This plate guards a circuit breaker's mechanism in an indoor switchboard and holds the front ends of its shafts; 4,000 are needed a year. Positions are in mm right and up from the handle's axis, where a 16 mm bush sits: four pillars with M6 studs at (−36.5, 18.5), (78.5, 18.5), (−84, −170) and (59.5, −157.5), 10 mm bushes at (−53, −43), (−75, −127.5) and (40, −90.5), 5.9 mm pin ends at (99.5, 20), (16, −156.5) and (43.5, −15), a 16 mm push button at (−80, −56.5), an indicator flag at (−33.5, −65), and a buffer pack, 11.5 wide and 20 high, at (63, −116.5), which is struck from below. The pin at (99.5, 20) anchors a 450 N spring, and a release coil stands through the plate's plane left of −72 and above −35. A 21 mm opening at (15.5, −103) must show the red end of a pin that rises as the spring is charged, and a 7 mm sight hole is needed at (−6.5, −46).

Everything meets the plate at right angles, so it stays flat: 206 × 203 mm, 3 mm thick. With this many openings and 4,000 a year, laser cutting avoids a large piercing die. The seats of bushes and pins are then reamed in a jig, because they keep the shafts in line. In S355 even the spring's whole 450 N presses its 6 mm hole with only 450 / (6 × 3) = 25 MPa.

The pillar holes are 6.6 mm, loose on their studs, so the three close pin holes locate the plate.

The upper left corner is cut away for the release coil. Its 14 mm inner radius leaves 2.7 mm of steel beside the nearest bush, where a square corner would leave 0.5 mm.

The buffer's window is 12.7 × 20.6 mm: the pack lies loose in it and bears on the upper edge when struck. An 18 × 19 mm window shows the flag. There are also a 21 mm and a 7 mm round opening. The plate is painted, with its seats masked.

The part in CadQuery (millimetres):

```python
"""Front plate, seen from the front: its back lies on z = 0, and the handle's axis stands at (-6.5, 276)."""

import cadquery as cq

SIDE_PLAY = 0.2
PIN_D = 6
BUSH_D = 10
CLEAR = {2.5: 2.9, 3: 3.4, 4: 4.5, 5: 5.5, 6: 6.6, 8: 9}
PLATE_T = 3
PLATE_BOTTOM = 99
FRONT_LEFT, FRONT_RIGHT, FRONT_TOP, NOTCH = -102, 104, 302, (-55, 238.5)
TOP_PILLARS = [(-43, 294.5), (72, 294.5)]
LOW_PILLARS = [(-90.5, 106), (53, 118.5)]
HANDLE_AT, HALF_SHAFT_AT, CRADLE_AT, LEVER_AT = (-6.5, 276), (-59.5, 233), (-81.5, 148.5), (33.5, 185.5)
ANCHOR_AT, TIE_PIN_AT, STAY_PIN_AT, BUTTON_AT, STROKE_PIN_AT = (93, 296), (9.5, 119.5), (37, 261), (-86.5, 219.5), (9, 173)
LEAF_PACK_AT, LEAVES, LEAF_W, LEAF_T, LEAF_PLAY = (56.5, 159.5), 20, 11.5, 1, 0.6
LEAF_PACK_BOTTOM = LEAF_PACK_AT[1] - LEAVES * LEAF_T / 2
FLAG_WINDOW_AT, FLAG_WINDOW, SIGHT_HOLE_AT, SIGHT_HOLE_D, STROKE_WINDOW_D = (-40, 211), (18, 19, 1.5), (-13, 230), 7, 21
HANDLE_BUSH_D = 16
BUTTON_D = 16


def outline(*corners):
    """A plate through corners (u, v, radius)."""
    body = cq.Workplane("XY").polyline([c[:2] for c in corners]).close().extrude(PLATE_T)
    for u, v, radius in corners:
        body = body.edges(cq.selectors.NearestToPointSelector((u, v, PLATE_T / 2))).fillet(radius)
    return body


def window(at, width, height, radius):
    return (
        cq.Workplane("XY")
        .box(width, height, PLATE_T, centered=(True, True, False))
        .edges("|Z")
        .fillet(radius)
        .translate((*at, 0))
    )


def leaf_window():
    """The buffer's leaves lie in it, and bear on its upper edge when they are struck from below."""
    height = LEAVES * LEAF_T + LEAF_PLAY
    return window((LEAF_PACK_AT[0], LEAF_PACK_BOTTOM + height / 2), LEAF_W + 2 * LEAF_PLAY, height, LEAF_PLAY)


plate = outline(
    (FRONT_LEFT, PLATE_BOTTOM, 10), (FRONT_RIGHT, PLATE_BOTTOM, 12), (FRONT_RIGHT, FRONT_TOP, 12),
    (NOTCH[0], FRONT_TOP, 12), (*NOTCH, 14), (FRONT_LEFT, NOTCH[1], 10),
)
plate = (
    plate.faces(">Z").workplane(origin=(0, 0, 0))
    .pushPoints(TOP_PILLARS + LOW_PILLARS).hole(CLEAR[6])
    .pushPoints([HALF_SHAFT_AT, CRADLE_AT, LEVER_AT]).hole(BUSH_D)
    .pushPoints([ANCHOR_AT, TIE_PIN_AT, STAY_PIN_AT]).hole(PIN_D)
    .pushPoints([HANDLE_AT]).hole(HANDLE_BUSH_D)
    .pushPoints([BUTTON_AT]).hole(BUTTON_D + 2 * SIDE_PLAY)
    .pushPoints([STROKE_PIN_AT]).hole(STROKE_WINDOW_D)
    .pushPoints([SIGHT_HOLE_AT]).hole(SIGHT_HOLE_D)
    .cut(leaf_window())
    .cut(window(FLAG_WINDOW_AT, *FLAG_WINDOW))
)

result = plate
```
